Two levers in each claw of a robot's gripper press a tube of 158 mm diameter against fixed fingers. Four per robot, so 1,200 a year.

Measures are taken from the lever's pivot, an 8 mm pin. With the tube gripped, its centre is 62 to the left and 94.5 above. The lever touches it on its right side through two brass pads, at 20° below and 25° above the level of the tube's centre. Each pad has a 12.4 mm groove that straddles the lever, whose edge then lies 6 mm from the tube, and is held by an M4 screw.

A second 8 mm pin drives the lever. It moves on a straight level line 60.5 below the pivot, from 24 left with the claw open to 4 left at the grip, and can go on 5 mm further. It pushes with 935 N. The lever swings open by 18°. Expect dust and knocks from castings.

The driving pin runs straight while the lever swings, so its distance from the pivot changes from 65.1 to 60.5. The tail therefore has a slot, 8.1 wide and 14 long, which allows 5.9 mm of travel.

The pads' grooves ask for a 12 mm plate. I laser-cut it from S355, with pivot and slot 1 mm too small. In this thickness the cut can be 0.2 mm out, and the slot has only 0.1 mm of play for its pin. So I then drill and ream the pivot and mill the slot to size, in one set-up. Zinc plating suits a bare part that gets knocked.

Above the pivot the lever is crooked, with two straight edges that face the tube at the pads' angles. This part is 17 wide. The pin gives 935 × 0.0605 = 57 N m. If the upper pad alone carried it, the narrowest place below the pads would bend with 42 N m, or 73 MPa, and the section through the lower pad's screw hole would bear about 80 MPa. At the pivot the lever is about 27 wide, and with the hole taken off it bears about 40 MPa.

The pad screws go into M4 threads in the edge, 8 deep.

CAD program (build123d, mm):

```python
"""Lever, drawn swung open: 18 degrees clockwise from its grip. The pivot is at x 184, y 108.5, not at the origin; the plate lies from z 0 to 12."""

import math
from collections import namedtuple
from build123d import *

STOCK = 4  # on the machined faces of castings
TUBE_D = 158
WALL_HIGH = 101
PALM_THICK = 15
FINGER_THICK = 12
PIVOT_D = 8
PIVOT = (184, WALL_HIGH + PALM_THICK / 2)
TAIL = (160, 48)
JAW_CENTRE, JAW_R, PAD_ANGLES, JAW_OPEN = (122, 203), TUBE_D / 2, (-20, 25), 18  # the claws carry forearm castings
PAD_FACE = 6
PIPE_PORT = 9.73
PORT_DRILL = 8.8
PORT_TAPPED = 11
PITCHES = {3: 0.5, 4: 0.7, 5: 0.8, 6: 1, 8: 1.25, PIPE_PORT: 0.907, 10: 1.5, 12: 1.75, 16: 2, 24: 3}
Z = Vector(0, 0, 1)
UP, DOWN = (Align.CENTER, Align.CENTER, Align.MIN), (Align.CENTER, Align.CENTER, Align.MAX)
Holes = namedtuple("Holes", "name places d depth kind head sink", defaults=("through", 0, 0))  # through, tap, tap through, tap port, ream, ream blind, ream through
Bore = namedtuple("Bore", "name place d depth cored lead", defaults=(0, 0))
Facing = namedtuple("Facing", "name place d cored stock spigot", defaults=(0, STOCK, 0))
Flat = namedtuple("Flat", "name place long wide stock", defaults=(STOCK,))
Pocket = namedtuple("Pocket", "name place long wide depth")  # round-ended
Groove = namedtuple("Groove", "name place d wide depth")  # in a face; d is its outside
BackFace = namedtuple("BackFace", "name place d depth wide")  # a disc cutter's bite behind a flange; x points away from the work


def frame(origin, z, x):
    return Location(Plane(origin, x_dir=x, z_dir=z))


def up(z):
    return Pos(0, 0, z)


def polar(r, angle, centre=(0, 0)):
    return centre[0] + r * math.cos(math.radians(angle)), centre[1] + r * math.sin(math.radians(angle))


def tap_drill_depth(holes):
    return holes.depth + 3 * PITCHES[holes.d]


def outline(points, plane=Plane.XY):
    """A polygon of (u, v) or (u, v, corner radius)."""
    with BuildSketch(mode=Mode.PRIVATE) as sketch:
        flat = [p[:2] for p in points]
        area = sum(a[0] * b[1] - a[1] * b[0] for a, b in zip(flat, flat[1:] + flat[:1]))
        Polygon(*(flat if area > 0 else flat[::-1]), align=None)
        for u, v, radius in (p for p in points if len(p) > 2 and p[2]):
            fillet(sketch.vertices().sort_by_distance((u, v, 0))[0], radius)
    return plane * sketch.sketch


def spin(points, place=Location(), mode=Mode.ADD):
    """Revolves an outline of (r, z) about the z of a place."""
    revolve(place * outline(points, Plane.XZ), Axis(place), mode=mode)


def barrel(d, start, end, places=(Location(),), mode=Mode.ADD):
    with Locations(*[p * up(min(start, end)) for p in places]):
        Cylinder(d / 2, abs(end - start), align=UP, mode=mode)


def machine(features):
    """Cuts the features into the piece that is being built."""
    for f in features:
        if isinstance(f, Facing):
            inner = f.spigot / 2
            spin([(inner, 0), (f.d / 2, 0), (f.d / 2, f.stock + 1), (inner, f.stock + 1)], f.place, Mode.SUBTRACT)
        elif isinstance(f, Flat):
            with Locations(f.place):
                Box(f.long, f.wide, f.stock + 1, align=UP, mode=Mode.SUBTRACT)
        elif isinstance(f, Bore):
            r = f.d / 2
            mouth = [(r, -f.lead), (r + f.lead, 0)] if f.lead else [(r, 0)]
            spin([(0, 0), (0, -f.depth), (r, -f.depth), *mouth], f.place, Mode.SUBTRACT)
        elif isinstance(f, Groove):
            r = f.d / 2
            spin([(r - f.wide, 0), (r - f.wide, -f.depth), (r, -f.depth), (r, 0)], f.place, Mode.SUBTRACT)
        elif isinstance(f, Pocket):
            with BuildSketch(mode=Mode.PRIVATE) as slot:
                SlotOverall(f.long, f.wide)
            extrude(f.place * slot.sketch, -f.depth, mode=Mode.SUBTRACT)
        elif isinstance(f, BackFace):
            barrel(f.d, -f.depth, -f.depth - f.wide, [f.place], Mode.SUBTRACT)
        elif f.kind == "tap port":
            barrel(f.d, 0, -PORT_TAPPED, f.places, Mode.SUBTRACT)
            barrel(PORT_DRILL, 0, -f.depth, f.places, Mode.SUBTRACT)
        else:
            barrel(f.d, 0, -f.depth, f.places, Mode.SUBTRACT)
            if f.kind == "tap":
                barrel(f.d - PITCHES[f.d], 0, -tap_drill_depth(f), f.places, Mode.SUBTRACT)
            if f.kind == "ream":
                barrel(f.d - 0.2, 0, -f.depth - 1, f.places, Mode.SUBTRACT)
            if f.kind == "ream blind":
                with Locations(*[p * up(-f.depth) for p in f.places]):
                    Cone(0, f.d / 2, 0.3 * f.d, align=DOWN, mode=Mode.SUBTRACT)
            if f.sink:
                barrel(f.head, 0, -f.sink, f.places, Mode.SUBTRACT)
            elif f.head:
                with Locations(*f.places):
                    Cone(0, f.head / 2, f.head / 2, align=DOWN, mode=Mode.SUBTRACT)


def jaw_point(out, angle, along=0, lever=False):
    """A point of a finger, so far out from the gripped tube and along the pad's facet; a lever's is mirrored, and swung open."""
    x, y = polar(along, 90 - angle, polar(JAW_R + out, 180 - angle, JAW_CENTRE))
    if not lever:
        return x, y
    dx, dy = 2 * JAW_CENTRE[0] - x - PIVOT[0], y - PIVOT[1]
    return polar(math.hypot(dx, dy), math.degrees(math.atan2(dy, dx)) - JAW_OPEN, PIVOT)


def finger_tip(lever):
    """The crooked end that carries two pads, from the back of the finger round to its face."""
    low, high = PAD_ANGLES
    knee, back = math.tan(math.radians(high - low) / 2), PAD_FACE + 17
    return [(*jaw_point(back, low, -24, lever), 20), (*jaw_point(back, low, (JAW_R + back) * knee, lever), 20), (*jaw_point(back, high, 16, lever), 8),
            (*jaw_point(PAD_FACE, high, 16, lever), 0), (*jaw_point(PAD_FACE, low, (JAW_R + PAD_FACE) * knee, lever), 8), (*jaw_point(PAD_FACE, low, -24, lever), 10)]


def pad_seats(lever):
    seats = [(Vector(*jaw_point(PAD_FACE, a, 0, lever)), Vector(*jaw_point(0, a, 0, lever))) for a in PAD_ANGLES]
    return [frame(at + Z * FINGER_THICK / 2, face - at, (face - at).cross(Z)) for at, face in seats]


TAIL_ANGLE = math.degrees(math.atan2(PIVOT[1] - TAIL[1], PIVOT[0] - TAIL[0]))
LEVER_FEATURES = [Holes("pad screws", pad_seats(True), 4, 8, "tap"),
                  Holes("pivot", [Pos(*PIVOT, FINGER_THICK)], PIVOT_D, FINGER_THICK, "ream through"),
                  Pocket("tail slot", Pos(*polar(2.3, TAIL_ANGLE, TAIL), FINGER_THICK) * Rot(0, 0, TAIL_ANGLE), PIVOT_D + 6, PIVOT_D + 0.1, FINGER_THICK + 0.5)]

def beside(centre, across, along=0):
    return polar(along, TAIL_ANGLE, polar(across, TAIL_ANGLE - 90, centre))

with BuildPart() as part:
    extrude(outline([(*beside(TAIL, -11, -12), 10), (*beside(TAIL, 11, -12), 10), (*beside(PIVOT, 14), 20), *finger_tip(True), (*beside(PIVOT, -14), 20)]), FINGER_THICK)
    machine(LEVER_FEATURES)

result = part.part
```
